This circuit board carries a motor's position sensor and its connector. Origin on the motor's axis, x toward the connector.

- It is clamped between the motor body and a cover, both about Ø16.5, by two M1.6 screws at y ±6.4.
- A Ø2 shaft turns through the middle.
- Pegs 6.8 from the axis: gripping ones, 1.39 across corners, at 45° and 225°; loose ones, Ø1.15, at 135° and 315°.
- Two sensor chips, 6.6 × 2.9, start 1.3 either side of the axis.
- Header: 2 × 5 square pins of 0.5 at 2 mm pitch, body 11.9 × 5, long side across x. It must clear a Ø25.5 sleeve, and nothing may reach beyond 21 mm from the axis.
- The plug pushes and pulls with 30 N.
- Four wires, up to Ø0.5, are soldered in beside the body.
- Yearly need: 5,000.

The header decides the outline. Centred at x = 15.5, its inner face stands at 13, which clears the sleeve by 0.25 mm. A tab 12 mm wide, ending at x = 18, just carries its body, and the tab's corners are 19 mm from the axis. The rest of the board is a Ø16.5 disc, flush with the cover.

FR4 of 1.2 mm is stiff enough for the plug: 30 N at most 9.8 mm from the disc's round edge gives 6 × 30 × 9.8/(12 × 1.2²) = 102 MPa, against more than 300. The tab's roots are rounded by 1 mm.

The shaft gets a Ø2.5 hole, the screws Ø1.8 and all four pegs Ø1.3. Header holes are Ø0.75, because a 0.5 mm square pin measures 0.71 across its corners. The wires have Ø0.7 holes on the tab, just outside the body. The board is etched, drilled and routed in panels.

The model, in CadQuery:

```python
"""Detector board. Origin: the axis, on the rear face."""

import math
import cadquery as cq

BODY_D = 16.5  # motor shell, board, spacer and cap
SLOT_ANGLE = 45
CAP_SCREW_Y = 6.4
CAP_SCREW_HOLE = 1.8
PEG_HOLE = 1.3
PEG_R = 6.8
BOARD_T, TAB_W, TAB_REACH, TAB_CORNER, TAB_ROOT = 1.2, 12, 18, 0.3, 1
BOARD_HOLE = 2.5
LED_PAD, COIL_PAD, WIRE_HOLE = (9.8, 1.25), (9.2, 4.5), 0.7  # each also mirrored in y
HEADER_X = 15.5
HEADER_PITCH, HEADER_COLUMNS, HEADER_HOLE = 2, 5, 0.75
CAP_SCREWS = [(0, CAP_SCREW_Y), (0, -CAP_SCREW_Y)]
HEADER_PINS = [(HEADER_X + row * HEADER_PITCH / 2, (column - (HEADER_COLUMNS - 1) / 2) * HEADER_PITCH) for row in (-1, 1) for column in range(HEADER_COLUMNS)]
LED_PADS, COIL_PADS = [[(x, y), (x, -y)] for x, y in (LED_PAD, COIL_PAD)]


def polar(radius, angle):
    return radius * math.cos(math.radians(angle)), radius * math.sin(math.radians(angle))


BLOCK_PEGS = [polar(side * PEG_R, SLOT_ANGLE) for side in (1, -1)]
SPACER_PEGS = [polar(side * PEG_R, -SLOT_ANGLE) for side in (1, -1)]


tab = cq.Workplane("XY").box(TAB_REACH, TAB_W, BOARD_T, centered=(False, True, False))

board = cq.Workplane("XY").circle(BODY_D / 2).extrude(BOARD_T).union(tab)
board = board.edges("|Z").edges("<X").fillet(TAB_ROOT)
board = board.edges("|Z").edges(">X").fillet(TAB_CORNER)

board = board.faces(">Z").workplane(origin=(0, 0, 0)).hole(BOARD_HOLE)
for places, d in ((CAP_SCREWS, CAP_SCREW_HOLE), (BLOCK_PEGS + SPACER_PEGS, PEG_HOLE), (HEADER_PINS, HEADER_HOLE), (LED_PADS + COIL_PADS, WIRE_HOLE)):
    board = board.faces(">Z").workplane(origin=(0, 0, 0)).pushPoints(places).hole(d)

result = board
```
